Load on a kart's jackshaft must squeeze the belt harder, and this fixed part at the end of the pulley does that. Its outer face is the datum, held by a circlip on a 31.9 mm post with a 5 × 5 × 20 mm key. Three pads, 120° apart at radius 41.2 mm, 6 mm wide and 13° long, push on it; their middles are 28.6 mm below the datum at rest and rise 12.3 mm while turning 20°, right-handed. The belt's load brings 43.5 N m and 1,240 N through them. The sliding half's hub, 46 mm across, must stop against it 20 mm below the datum. The sliding half's deck, which faces this part 46.5 mm below the datum at rest, rises with the pads and must not touch it. A coil spring, 53 mm inside and 61 mm outside, bears on it 6 mm below the datum, with an upright 4 mm end at radius 29.1 mm. The spring is wound by turning the sliding half while this part is held still. The room is 215 mm across, low mass matters, and 30,000 are made yearly.

Rising 12.3 mm in 20° means a lead of 220 mm, so three lobes hang from a ring, each ending in a right-hand helical ramp. Such a shape is cheapest die cast. A380 keeps it light, and the bore and keyway are machined.

Each ramp runs 38° round. The pads use the part from 1.5° to about 35°, so they never reach an end. The lobes' tips are 33.5 mm below the datum, and the deck rises to 34.2 mm, which leaves 0.7 mm. The ring is 6.3 mm thick at the lobes' roots, and their sides have at least 1.5° of draft.

The hub is 20 mm long. It seats the whole key and forms the stop for the sliding half. The key bears with 43,500 / 17 / (20 × 1.7) = 75 MPa, which the alloy stands. The hub's 46 mm outside fits within the coil, and the ring's 77 mm inside clears it.

A countersunk 5 mm hole holds the spring's end. Two 4 mm holes take a pin spanner, which holds the cam during winding.

The model, in FreeCAD:

```python
"""Cam, outer face up; z = 0 lies 66 mm below that face, the datum."""

import FreeCAD as App
import Part
from FreeCAD import Vector
from math import asin, cos, degrees, hypot, radians, sin, tan

POST_D = 32
CAM_D, CAM_TOP, CAM_EDGE, CAM_PARTING = 89.6, 66, 2, 61
CROWN_D, CROWN_FOOT_D, CROWN_H = 62, 71, 2.8
PIN_HOLE_D, PIN_HOLE_R, TANG_HOLE_D, TANG_MOUTH_D = 4, 25, 5, 6
CAM_UNDER, CAM_SKIRT, CAM_INSIDE, CAM_HUB_D, CAM_BORE = 60, 56, 38.5, 46, 31.95
LEAD, TIP_AT, TIP_Z, LOBE_END = 220, 10, 32.5, 4  # right-hand ramps of 40 degrees: seen from its cam, the pulley runs clockwise
DECK_Z = 19.5
DRAFT = 1.5
COIL_R = 28.5
COIL_TURNS, COIL_LIFT, TANG_BEND, TANG_SINK_D = 4, 2.4, 6, 8  # the bends of the tangs sit in countersinks
KEY_W = 5
KEY_L = 20
KEY_HUB = 2.3
CAM_HUB_Z = CAM_TOP - KEY_L
COIL_PITCH = (CAM_UNDER - DECK_Z - 2 * COIL_LIFT) / COIL_TURNS
COIL_RISE = degrees(asin(COIL_PITCH / hypot(COIL_PITCH, radians(360) * COIL_R)))
TANG_REACH = TANG_BEND * (1 - sin(radians(COIL_RISE)))
TANG_R = hypot(COIL_R, TANG_REACH)


def polar(r, angle):
    return r * cos(radians(angle)), r * sin(radians(angle))


def turned(*corners):
    """A body of revolution through corners (r, z) or (r, z, radius)."""
    points = [Vector(c[0], 0, c[1]) for c in corners]
    edges = []
    last = points[-1]
    for i, corner in enumerate(corners):
        point = points[i]
        if len(corner) > 2:
            radius = corner[2]
            back = (points[i - 1] - point).normalize()
            ahead = (points[i + 1] - point).normalize()
            inward = (back + ahead).normalize()
            half = back.getAngle(ahead) / 2
            arc_start = point + back * (radius / tan(half))
            arc_middle = point + inward * (radius / sin(half) - radius)
            arc_end = point + ahead * (radius / tan(half))
            edges.append(Part.LineSegment(last, arc_start).toShape())
            edges.append(Part.Arc(arc_start, arc_middle, arc_end).toShape())
            last = arc_end
        else:
            edges.append(Part.LineSegment(last, point).toShape())
            last = point
    return Part.Face(Part.Wire(edges)).revolve(Vector(0, 0, 0), Vector(0, 0, 1), 360)


def ramp_z(angle):
    return TIP_Z + (angle - TIP_AT) * LEAD / 360


def helical(r0, r1, start, end, low, high):
    """A strip along the cam's ramp from angle start to end, between low and high above it."""
    path = Part.Wire(Part.makeHelix(LEAD, ramp_z(end) - ramp_z(start), r0))
    profile = Part.makePolygon([
        Vector(r0, 0, low), Vector(r1, 0, low), Vector(r1, 0, high), Vector(r0, 0, high), Vector(r0, 0, low)
    ])
    strip = path.makePipeShell([profile], True, True)
    strip.Placement = App.Placement(Vector(0, 0, ramp_z(start)), App.Rotation(Vector(0, 0, 1), start))
    return strip


def tooth(inside, start, end, root, tip):
    """A piece of the cam's ring between two angles, drafted from its root to its tip."""
    lean = abs(tip - root) * tan(radians(DRAFT))
    height = tip - root - 1
    # sliding the wedge outwards along its bisector leans both its sides inwards
    slide = abs(height) * tan(radians(2 * DRAFT)) / sin(radians(end - start) / 2)
    centre = Vector(0, 0, root)
    triangle = Part.makePolygon([centre, Vector(*polar(CAM_D, start), root), Vector(*polar(CAM_D, end), root), centre])
    wedge = Part.Face(triangle).extrude(Vector(*polar(slide, (start + end) / 2), height))
    ring = turned((inside, root), (CAM_D / 2, root), (CAM_D / 2 - lean, tip), (inside + lean, tip))
    return wedge.common(ring)


def cam_casting():
    rim, hub, ledge = CAM_D / 2, CAM_HUB_D / 2, CAM_TOP - CROWN_H
    cam = turned((0, CAM_HUB_Z), (hub - 0.7, CAM_HUB_Z), (hub, CAM_UNDER, 1.5), (CAM_INSIDE - 0.4, CAM_UNDER, 1.5), (CAM_INSIDE, CAM_SKIRT), (rim, CAM_SKIRT),
                 (rim + 0.2, CAM_PARTING), (rim + 0.1, ledge, CAM_EDGE), (CROWN_FOOT_D / 2, ledge, 2), (CROWN_D / 2, CAM_TOP, 1), (0, CAM_TOP))
    end = TIP_AT + (CAM_SKIRT - TIP_Z) * 360 / LEAD + 3
    lobe = tooth(CAM_INSIDE, LOBE_END, end, CAM_SKIRT, TIP_Z).cut(helical(CAM_INSIDE - 2, rim + 2, TIP_AT - 2, end + 2, -TIP_Z, 0))
    for angle in (0, 120, 240):
        cam = cam.fuse(lobe.rotated(Vector(0, 0, 0), Vector(0, 0, 1), angle))
    return cam.removeSplitter()


keyway = Part.makeBox(POST_D / 2 + KEY_HUB, KEY_W, 2 * CAM_TOP, Vector(0, -KEY_W / 2, 0))

cam = cam_casting()
cam = cam.cut(Part.makeCylinder(CAM_BORE / 2, CAM_TOP))
cam = cam.cut(keyway)
for y in (PIN_HOLE_R, -PIN_HOLE_R):
    cam = cam.cut(Part.makeCylinder(PIN_HOLE_D / 2, CAM_TOP, Vector(0, y, 0)))  # for a pin spanner that holds the cam while the spring is wound

# hole for the tang, countersunk at 90 degrees from both sides
mouth_r, sink_r = TANG_MOUTH_D / 2, TANG_SINK_D / 2
cam = cam.cut(Part.makeCylinder(TANG_HOLE_D / 2, CAM_TOP, Vector(TANG_R, 0, 0)))
cam = cam.cut(Part.makeCone(0, mouth_r, mouth_r, Vector(TANG_R, 0, CAM_TOP - mouth_r)))
cam = cam.cut(Part.makeCone(sink_r, 0, sink_r, Vector(TANG_R, 0, CAM_UNDER)))

result = cam.removeSplitter()
Part.show(result)
```
